Needed: 800 a year of a pulley housing that closes either end of a linear module's body, drive or idler.

Heights are from the base, widths from the middle.
- Pulley axis crosswise at height 33. The pulley is 30 long, 44 over its flanges, on a 20 mm shaft.
- Two bearings 20 x 42 x 12, inner faces at ±15, up to 660 N each. The shaft must be held endways without squeezing them.
- A 25 mm belt leaves toward the body.
- Body end 60 x 60: M6 studs at ±18.5, height 7, thread 10 long; 4 mm dowels at ±20, height 53, 8 mm in.
- A stop bar 59 x 18 x 6 stands on the body's end, centred at height 37.5, with screw heads 7 across and 4 high at ±25.5. Two M4 buffer studs at ±10 stand 4 mm out of its back, toward the pulley. The housing must not touch bar, heads or studs.
- Motor adapter: 55 mm spigot, four M5 on a 50 mm square, 8 deep; 8.8 Nm.
- Room: 80 long, 75 wide, 90 high.

The outline is constant across the width, so a 70 x 70 mm bar of 6063-T6 is extruded with its shallow V-grooves, sawn, milled to 66 mm and anodised.

Both bearing seats are a single 42 mm bore cut from one side, which keeps them in line. It ends at a 2 mm shoulder for the first bearing. A circlip groove behind the second leaves 0.15 mm of float, so the bearings are never squeezed.

The 44 mm flanges can't pass that bore. The pulley therefore enters through a window of 31 x 50 mm, which also lets the belt out, into a chamber 50 mm across.

The axis lies 35 mm from the joint face. This leaves 7 mm between flange and stop bar, 3 mm at the tips of the bar's buffer studs, which stand in the window, and 10 mm of wall behind the chamber. A pocket clears the bar by 0.3 mm, with deeper holes for its screw heads. Both sides carry the 55 mm recess and M5 pattern, so one piece serves both ends.

CAD program (FreeCAD, mm):

```python
"""Housing. The pulley's axis is y, so z = 0 lies 33 above the base; the face toward the body looks along +x. Both bearings go in from -y."""

import math
import FreeCAD as App
import Part
from FreeCAD import Vector

LEAD_IN = 0.5  # chamfer of seats, recesses and dowel holes
PITCH = {3: 0.5, 4: 0.7, 5: 0.8, 6: 1}  # metric coarse threads
SOCKET_HEAD = {3: (5.5, 2.5), 4: (7, 3), 5: (8.5, 4), 6: (10, 5)}  # ISO 4762 head and key
GROOVE_W = 1.2  # square V, on the body and the housings
ANCHOR_Y, ANCHOR_Z = 18.5, 7
ANCHOR_THREAD = 6
ANCHOR_THREAD_L = 10
DOWEL_D = 4
DOWEL_L = 16
DOWEL_Y = 20
DOWEL_Z = 53
DOWEL_GRIP = 0.03
HOUSING_L, HOUSING_W, HOUSING_H, HOUSING_CORNER, HOUSING_EDGE = 70, 66, 70, 1.5, 0.8
HOUSING_GROOVES, HOUSING_GROOVE_PITCH = 4, 14  # on the top and the end; the same underneath
AXIS_Z = 33
RECESS_D, RECESS_DEPTH = 55, 2  # centres the motor's adapter
MOTOR_SQUARE, MOTOR_THREAD, MOTOR_DEPTH = 50, 5, 8  # on both sides
CHAMBER_D, CHAMBER_W, WINDOW_R = 50, 31, 5.5
BEARING_D = 42
BEARING_W = 12
SEAT_D = BEARING_D + 0.01  # H7: the outer rings stand still under their load, and slide in
SHOULDER_D, SHOULDER_T = 36, 2  # in the housing, behind the first bearing
END_FLOAT = 0.15  # between the second bearing and its circlip; shoulder and groove are cut in one set-up
BORE_CLIP_T, BORE_GROOVE_D, BORE_GROOVE_W = 1.75, 44.5, 1.85
PULLEY_L = 30
STOP_Z, STOP_L, STOP_H, STOP_T, STOP_R, STOP_PLAY = 37.5, 59, 18, 6, 3, 0.3
STOP_SCREW = 4
STOP_SCREW_Y = 25.5
SIDES = (-1, 1)
BEARING_OUT = PULLEY_L / 2 + BEARING_W
BORE_GROOVE_OUT = BEARING_OUT + END_FLOAT + BORE_CLIP_T
STOP_HEAD_D, STOP_HEAD_DEPTH = SOCKET_HEAD[STOP_SCREW][0] + 2 * STOP_PLAY, STOP_T + STOP_SCREW + STOP_PLAY  # room in the housing for a stop screw's head
MOTOR_HOLES = [(i * MOTOR_SQUARE / 2, j * MOTOR_SQUARE / 2) for i, j in ((-1, -1), (1, -1), (1, 1), (-1, 1))]
ANCHOR_TAP = ANCHOR_THREAD_L + 1.5


def tap_drill(thread):
    return round(thread - PITCH[thread], 1)


def drilled_depth(thread, depth):
    """Full-diameter depth of the drilled hole under a thread of that depth."""
    return round(depth + 1.6 * PITCH[thread], 1)


def bore(part, at, along, d, depth, mouth=0.0, point=0):
    """Cuts a hole into the part: mouth is its lead-in, point the drill's angle if it ends in a cone."""
    part = part.cut(Part.makeCylinder(d / 2, depth, at, along))
    if mouth:
        part = part.cut(Part.makeCone(d / 2 + mouth, d / 2, mouth, at, along))
    if point:
        part = part.cut(Part.makeCone(d / 2, 0, d / 2 / math.tan(math.radians(point / 2)), at + along * depth, along))
    return part


def tapped(part, at, along, thread, depth, point=118):
    """Cuts a blind thread, with the drilled hole under it."""
    part = bore(part, at, along, tap_drill(thread), drilled_depth(thread, depth), point=point)
    return bore(part, at, along, thread, depth)


def dowel_hole(part, at, along, d, depth):
    """Cuts a reamed hole for a dowel that goes in so far, with the drilled hole under it."""
    part = bore(part, at, along, DOWEL_D - 0.2, depth + 1.5, point=140)
    return bore(part, at, along, d, depth + 0.5, mouth=LEAD_IN)


def housing_grooves():
    """Middles of the grooves on the top, bottom and end, as (x, z) from the pulley's axis."""
    row = [(k - (HOUSING_GROOVES - 1) / 2) * HOUSING_GROOVE_PITCH for k in range(HOUSING_GROOVES)]
    return [(u, z) for u in row for z in (-AXIS_Z, HOUSING_H - AXIS_Z)] + [(-HOUSING_L / 2, HOUSING_H / 2 - AXIS_Z + u) for u in row]


def groove(x, z):
    """Square bar on its edge, along the whole width."""
    r = GROOVE_W / 2
    y = -HOUSING_W / 2
    points = [Vector(x - r, y, z), Vector(x, y, z - r), Vector(x + r, y, z), Vector(x, y, z + r)]
    return Part.Face(Part.makePolygon(points + points[:1])).extrude(Vector(0, HOUSING_W, 0))


def rounded_block(x, z, length, width, height, r):
    """Block from x on, centred on y = 0 and z, with its edges along x rounded."""
    block = Part.makeBox(length, width, height, Vector(x, -width / 2, z - height / 2))
    return block.makeFillet(r, [e for e in block.Edges if e.BoundBox.XLength > length / 2])


face = HOUSING_L / 2
part = Part.makeBox(HOUSING_L, HOUSING_W, HOUSING_H, Vector(-face, -HOUSING_W / 2, -AXIS_Z))
part = part.makeChamfer(HOUSING_CORNER, [e for e in part.Edges if e.BoundBox.YLength > HOUSING_W / 2])
part = part.makeChamfer(HOUSING_EDGE, [e for e in part.Edges if abs(abs(e.CenterOfMass.y) - HOUSING_W / 2) < 1e-4])
for x, z in housing_grooves():
    part = part.cut(groove(x, z))

for side in SIDES:  # motor faces
    inward = Vector(0, -side, 0)
    part = bore(part, Vector(0, side * HOUSING_W / 2, 0), inward, RECESS_D, RECESS_DEPTH, mouth=LEAD_IN)
    for x, z in MOTOR_HOLES:
        part = tapped(part, Vector(x, side * HOUSING_W / 2, z), inward, MOTOR_THREAD, MOTOR_DEPTH, point=140)

floor = HOUSING_W / 2 - RECESS_DEPTH
part = bore(part, Vector(0, -floor, 0), Vector(0, 1, 0), SEAT_D, floor + BEARING_OUT, mouth=LEAD_IN)  # both bearing seats, down to the shoulder
part = bore(part, Vector(0, -BORE_GROOVE_OUT, 0), Vector(0, 1, 0), BORE_GROOVE_D, BORE_GROOVE_W)
part = bore(part, Vector(0, floor, 0), Vector(0, -1, 0), BEARING_D, floor - BEARING_OUT - SHOULDER_T, mouth=LEAD_IN)
part = bore(part, Vector(0, floor, 0), Vector(0, -1, 0), SHOULDER_D, floor)
part = bore(part, Vector(0, -CHAMBER_W / 2, 0), Vector(0, 1, 0), CHAMBER_D, CHAMBER_W)

# window for pulley and belt
part = part.cut(rounded_block(0, 0, face, CHAMBER_W, CHAMBER_D, WINDOW_R))

# room for the stop bar
stop_depth = STOP_T + STOP_PLAY
part = part.cut(rounded_block(face - stop_depth, STOP_Z - AXIS_Z, stop_depth, STOP_L + 2 * STOP_PLAY, STOP_H + 2 * STOP_PLAY, STOP_R + STOP_PLAY))

for side in SIDES:
    inward = Vector(-1, 0, 0)
    part = bore(part, Vector(face, side * STOP_SCREW_Y, STOP_Z - AXIS_Z), inward, STOP_HEAD_D, STOP_HEAD_DEPTH)
    part = tapped(part, Vector(face, side * ANCHOR_Y, ANCHOR_Z - AXIS_Z), inward, ANCHOR_THREAD, ANCHOR_TAP, point=140)
    part = dowel_hole(part, Vector(face, side * DOWEL_Y, DOWEL_Z - AXIS_Z), inward, DOWEL_D - DOWEL_GRIP, DOWEL_L / 2)

result = part.removeSplitter()
Part.show(result)
```
